Motor leads pass from a terminal box down into the case through two round-ended openings, each 16 x 10, with milled edges that would cut insulation. Line them.

From the box's floor downward, an opening runs through 6.2 mm of box and then through the case's wall. That wall is curved inside, so it is 8.5 mm deep at most. Screw heads leave 1.5 mm of free floor around the opening. One opening passes three leads of 2.2 mm; the other a 3 mm cable and four leads of up to 1.2.

The lining must stay in while leads are pulled through it from either side, and last at 117 °C. It need not seal. Two a motor, 800 a year.

A soft sleeve with a rim covers both edges at once and pushes in without tools. EPDM bears the 117 °C, and a simple two-plate mould forms it.

The sleeve is 15 long: 6.2 of box and 8.5 of case make 14.7, so it reaches just past the deepest edge. It is 16.2 by 10.2 outside, 0.1 larger than the opening on every side. That grip is light: moulded rubber of this size commonly varies by 0.2 or more either way, which can use up the whole 0.2 of squeeze across the sleeve.

The wall is 1.1 thick, which leaves a passage of 14 by 8. Three 2.2 mm leads fit side by side with room to spare, and so does the cable with its four leads.

The rim is 1 thick and stands 0.7 mm beyond the sleeve. It stops the grommet from being pulled down into the case, and it stays inside the free floor.

Nothing but the light grip would stop a lead pulled up into the box from drawing a plain sleeve out with it and baring the case's edge. So the sleeve has a bead round its foot, from 15 to 16 mm below the floor and standing 0.6 mm beyond the sleeve, which catches under the deepest edge of the case's wall. The hollow sleeve gives enough for the bead to be pushed through the opening by hand and stripped from the mould.

The part in CadQuery (millimetres):

```python
"""Lead grommet. Lines an opening through the box's floor and the case's wall; its rim lies on the floor, its bead catches under the wall."""

import cadquery as cq

SLOT_L = 16
SLOT_W = 10
GROMMET_L, GROMMET_WALL, GROMMET_GRIP, GROMMET_RIM, GROMMET_RIM_T = 15, 1.1, 0.1, 0.8, 1
GROMMET_BEAD, GROMMET_BEAD_T = 0.7, 1  # beyond the opening, like the rim; below the sleeve's 15


def lead_opening(grow, z=0):
    return cq.Workplane("XY", origin=(0, 0, z)).slot2D(SLOT_L + 2 * grow, SLOT_W + 2 * grow)


grommet = (
    lead_opening(GROMMET_GRIP).extrude(-GROMMET_L)
    .union(lead_opening(GROMMET_BEAD, -GROMMET_L).extrude(-GROMMET_BEAD_T))
    .union(lead_opening(GROMMET_RIM).extrude(GROMMET_RIM_T))
    .cut(lead_opening(GROMMET_GRIP - GROMMET_WALL).extrude(GROMMET_L + GROMMET_BEAD_T, both=True))
)

result = grommet
```
